Under each leg of a spraying drone goes a soft foot: 4,800 feet a year.

The leg and the skid are both 30 mm tubes, welded together at a right angle. Take the crossing of their centre lines as datum. The skid runs on 45 mm past it on one side, where a plug stands 3 mm proud, and for half a metre on the other. The ground lies 27 mm below the skid's centre line, a height that the folded arms rely on.

The foot can't be slid on, because the frame is welded and coated first. A worn one should be changed in the field. A hard landing puts 736 N on it, on stones or concrete. It meets sun, pesticide, fertiliser and water between 0 and 45 °C.

Since nothing can slide over a welded joint, the foot is split along the plane that holds both tubes' centre lines. The halves, 9,600 a year, are identical and close from either side. The flat split face also lets each leave a simple two-part mould without undercuts.

EPDM stands sun, water and fertiliser. Diluted pesticide does it little harm, but the oils and solvents in some concentrates swell it, so spills of those must be rinsed off. The piece is thick and chunky, which suits compression moulding from a weighed charge.

The bore is 30 mm on the skid and 30.2 round the leg. Treads of 27 mm radius put 12 mm of rubber between tube and ground. The foot is 98 mm long, and its ends taper to 20 mm radius.

Left alone, the two bores would meet in a sharp edge, just where the weld's bead fills the corner between leg and skid by about 3 mm, and the halves wouldn't close properly. So that edge is cut back to a hollow, with 4 mm of room all along the weld. At least 5 mm of rubber is left over the hollow. It ends 4 mm below the skid's centre line, so the rubber under the tube stays whole.

Two grooves, 31 mm either side of the leg, take ordinary cable ties 7.6 mm wide. At 22.5 mm radius they keep a 1.5 mm thick band 3 mm inside the tread, off the ground. Their heads, about 7 mm high, stand 2.5 mm outside the tread, so they must be turned up, beside the leg. To change a foot, the user cuts two ties.

The model, in build123d:

```python
"""Foot half. Two halves close round the joint of leg and skid, under two ties.

The origin is the crossing of the tubes' centre lines. X runs along the skid and Y up the leg, so the ground lies toward -Y; the split face is at z = 0.
"""

from math import radians, tan
from build123d import *

LEG_D = 30
WELD_ROOM = 4  # all along the weld, whose bead fills the corner by about 3
FOOT_PROFILE = [(0, 24), (6, 24), (9, 27), (22, 27), (26, 22.5), (36, 22.5), (39, 27), (45, 27), (49, 20)]  # along the skid, radius
X, Y = Vector(1, 0, 0), Vector(0, 1, 0)
CUT, COMMON = Mode.SUBTRACT, Mode.INTERSECT


def outline(points, r=0, plane=Plane.XY):
    """A sketch of a polygon with its corners rounded."""
    turn = sum(a[0] * b[1] - a[1] * b[0] for a, b in zip(points, [*points[1:], points[0]]))
    with BuildSketch(plane) as sketch:
        Polygon(*(points if turn > 0 else points[::-1]), align=None)
        if r:
            fillet(sketch.vertices(), r)
    return sketch.sketch


def post(at, along, d, length, draft=0):
    """A cylinder from a point; with draft it narrows on its way."""
    plane = Plane(at, z_dir=along)
    return Solid.make_cone(d / 2, d / 2 - length * tan(radians(draft)), length, plane) if draft else Solid.make_cylinder(d / 2, length, plane)


def turned(profile, r=0):
    """A profile of (radius, height) revolved about Z."""
    with BuildPart() as part:
        revolve(outline(profile, r, Plane.XZ), Axis.Z)
    return part.part


ribs = [(r, -x) for x, r in FOOT_PROFILE[:0:-1]] + [(r, x) for x, r in FOOT_PROFILE[1:]]
end = FOOT_PROFILE[-1][0]
with BuildPart() as hollow:  # what lies near both tubes holds the whole weld
    add(post((-end, 0, 0), X, LEG_D + 2 * WELD_ROOM, 2 * end))
    add(post((0, -WELD_ROOM, 0), Y, LEG_D + 0.2 + 2 * WELD_ROOM, 40), mode=COMMON)
with BuildPart() as part:
    add(turned([(LEG_D / 2, -end), *ribs, (LEG_D / 2, end)], 1.5), rotation=(0, 90, 0))
    add(post((0, 0, 0), Y, LEG_D + 0.2, 40), mode=CUT)
    add(hollow.part, mode=CUT)
    split(bisect_by=Plane.XY)

result = part.part
```
